- Folds out under a keyboard's rear to make it at least 5° steeper; 100,000 a year.
- Datum: hinge axis; Y rear, Z up from the underside, which lies at Z −3.6.
- Pocket: 28.4 mm wide, roof at Z 3.2, with a round 3.2 mm cradle in each side wall, reached only from inside the pocket. Over the middle 21.4 mm of its width the roof rises to Z 6.3 and the rear wall stands back, at least 6.6 mm from the axis. Folded, the foot points forward and rests at Z 3, Y −22. Its rear wall stops the foot at 110°, touching it 4.9 mm from the axis.
- Detent: a sprung V nose 18 mm wide above the axis, tip at Z 4.0 when free. It may be lifted 2 mm, and should hold the foot at both ends.
- The keyboard's front edge of support lies at Y −137, Z −5.1.
- Load: 40 N upward at the toe when open.

The slope sets the length. With 22 mm between axis and toe centre and a toe of R3, the open foot reaches 23.7 mm below the axis and 7.5 mm behind it. That gives atan(18.6 / 144.5) = 7.3°.

ABS, moulded in one piece and parted through the pivots, is springy enough for assembly. Two 1.8 mm gaps free side legs 2.8 mm thick and about 21 mm long. Squeezed in by 1.5 mm each, they let the 3 mm pivots reach their cradles at about 1.4% strain.

Open, the foot is past upright, so 40 N presses it onto its stop. The legs then bend by about 18 N × 17 mm over two sections of 2.8 × 6 mm, which is 9 MPa.

Between the legs, three ribs each carry a cam of R6, which lifts the nose the allowed 2 mm. The cam covers 83.5° of the hub, so the nose drops off one end when folded and off the other when open, still pressing lightly.

The model, in CadQuery:

```python
"""Tilt foot."""

import math

import cadquery as cq

DRAFT = 2
PIVOT_D = 3
PIVOT_L = 1.7
FOOT_W = 28
FOOT_L = 22
HUB_R = 3
LEG_T = 2.8
LEG_GAP = 1.8
TOE_BAR = 3.5
FOOT_RIB = 2.6
FOOT_MIDDLE, LEG_ROOT = FOOT_W - 2 * (LEG_T + LEG_GAP), TOE_BAR - HUB_R - FOOT_L
CAM_R, CAM_FROM, CAM_TO, CAM_EDGE = 6, 15.5, 99, 0.5  # angles from the hub's top toward the rear; each end preloads the nose by 0.5

pitch = (FOOT_MIDDLE - FOOT_RIB) / 2


def cam_point(angle):
    a = math.radians(angle)
    return CAM_R * math.sin(a), CAM_R * math.cos(a)


foot = (
    cq.Workplane("YZ")
    .center(-FOOT_L / 2, 0)
    .slot2D(FOOT_L + 2 * HUB_R, 2 * HUB_R)
    .extrude(FOOT_W / 2, both=True)
)
pivots = (
    cq.Workplane("YZ")
    .circle(PIVOT_D / 2)
    .extrude(FOOT_W / 2 + PIVOT_L, both=True)
    .faces("<X or >X")
    .edges()
    .chamfer(0.3)
)
foot = foot.union(pivots)

# one on each rib; the nose drops off its ends
cam = (
    cq.Workplane("YZ")
    .workplane(offset=-FOOT_RIB / 2)
    .moveTo(0, 0)
    .lineTo(*cam_point(CAM_TO))
    .threePointArc(cam_point((CAM_FROM + CAM_TO) / 2), cam_point(CAM_FROM))
    .close()
    .extrude(FOOT_RIB)
    .edges("|X")
    .edges("not <Y")
    .fillet(CAM_EDGE)
)
for k in (-1, 0, 1):
    foot = foot.union(cam.translate((k * pitch, 0, 0)))

# two gaps free the legs, which spring in to let the pivots reach their cradles
gaps = (
    cq.Workplane("XY")
    .center(0, LEG_ROOT + FOOT_L)
    .rarray(FOOT_MIDDLE + LEG_GAP, 1, 2, 1)
    .slot2D(2 * FOOT_L, LEG_GAP, 90)
    .extrude(HUB_R, both=True)
)
foot = foot.cut(gaps)

# two grooves leave three ribs
groove = (
    cq.Workplane("XY", origin=(0, 1, 0))
    .placeSketch(cq.Sketch().rect(pitch - FOOT_RIB, 2 * FOOT_L).vertices().fillet(1))
    .extrude(CAM_R, taper=-DRAFT / 2)
)
for x in (-pitch / 2, pitch / 2):
    foot = foot.cut(groove.translate((x, 0, 0)))

result = foot
```
